- Keeps a strapped-down battery from sliding on a small drone.
- Datum: craft's centre on the carrier plate's top face, y to the tail, mm.
- The pad is taped to the plate's spine. The spine is 20 wide at y 22.5 and narrows to 12 near y 36. A screw head 3.5 across at y 18.4 and an opening at y 46 end the free length.
- A cable tie crosses the spine at y 43.3. Its band is 1.8 wide and stands 0.7 high over a width of 6.2.
- The battery weighs up to 100 g and presses down with 6 N in a hard pull-up. Further forward it rests on its strap, 1.45 thick, and it must clear screw heads 1.1 high.
- One a craft, 5,000 a year.

Grip is the whole job, so the pad is rubber, moulded with its pattern. Grooves 0.6 mm wide and 0.3 mm deep cross at 45 degrees every 2.2 mm. They leave small diamonds with edges in every direction of slip.

At 1.5 mm it is level with the strap, so the battery lies flat on both and clears the screw heads.

The outline follows the spine: 16 mm wide at the front, a little over 10 mm behind, and from y 22.5 to 45.6. No edge hangs over an opening, where it could peel.

A recess in the taped face, 6.9 × 2.2 mm and 0.7 mm deep, takes the cable tie. Otherwise the tie would lift the pad's rear end. Under the grooves 0.5 mm of rubber remains there.

The part in build123d (millimetres):

```python
"""Battery pad."""

import math
from build123d import *

GRIP_T, GRIP_PITCH, GRIP_GROOVE = 1.5, 2.2, (0.6, 0.3)
GRIP_EDGE = [(5.6, 22.5, 1), (8.2, 25.5, 1), (5, 34, 22), (5.2, 45.6, 1)]
TIE_BAND = (1.8, 0.7)
LEAD_D = 2.3
LEAD_RUN_X = LEAD_D / 2 + 0.1
LEAD_TIE_AT = (LEAD_RUN_X + (LEAD_D + TIE_BAND[1]) / 2, 43.3)  # under the battery's pad


def whole(half):
    """The corners of a symmetric outline from those of its +x half."""
    return half + [(-x, *rest) for x, *rest in half[::-1] if x]


def rounded(corners):
    """A face through corners (x, y, radius)."""
    arcs = []
    for a, b, c in zip(corners[-1:] + corners[:-1], corners, corners[1:] + corners[:1]):
        p, r = Vector(b[:2]), b[2] if len(b) > 2 else 0
        u, v = (Vector(a[:2]) - p).normalized(), (Vector(c[:2]) - p).normalized()
        half = math.acos(u.dot(v)) / 2
        arcs.append((p + u * (r / math.tan(half)), p + (u + v).normalized() * (r / math.sin(half) - r), p + v * (r / math.tan(half))))
    edges = []
    for arc, after in zip(arcs, arcs[1:] + arcs[:1]):
        if (arc[0] - arc[2]).length > 1e-6:
            edges.append(Edge.make_three_point_arc(*arc))
        if (after[0] - arc[2]).length > 1e-6:
            edges.append(Edge.make_line(arc[2], after[0]))
    face = Face(Wire(edges))
    return face if face.normal_at().Z > 0 else -face


def pad_body():
    wide, deep = GRIP_GROOVE
    with BuildPart() as pad:
        with BuildSketch():
            add(rounded(whole(GRIP_EDGE)))
        extrude(amount=GRIP_T)
        for turn in (45, -45):
            with BuildSketch(Plane((0, 34, GRIP_T)).rotated((0, 0, turn))):
                with GridLocations(GRIP_PITCH, 0, 13, 1):
                    Rectangle(wide, 40)
            extrude(amount=-deep, mode=Mode.SUBTRACT)
    return pad.part


(x, y), (wide, thick) = LEAD_TIE_AT, TIE_BAND
with BuildPart() as pad:
    add(pad_body())
    with BuildSketch():  # room for the leads' tie
        with Locations((0, y)):
            RectangleRounded(2 * (x + thick), wide + 0.4, 0.5)
    extrude(amount=thick, mode=Mode.SUBTRACT)

result = pad.part
```
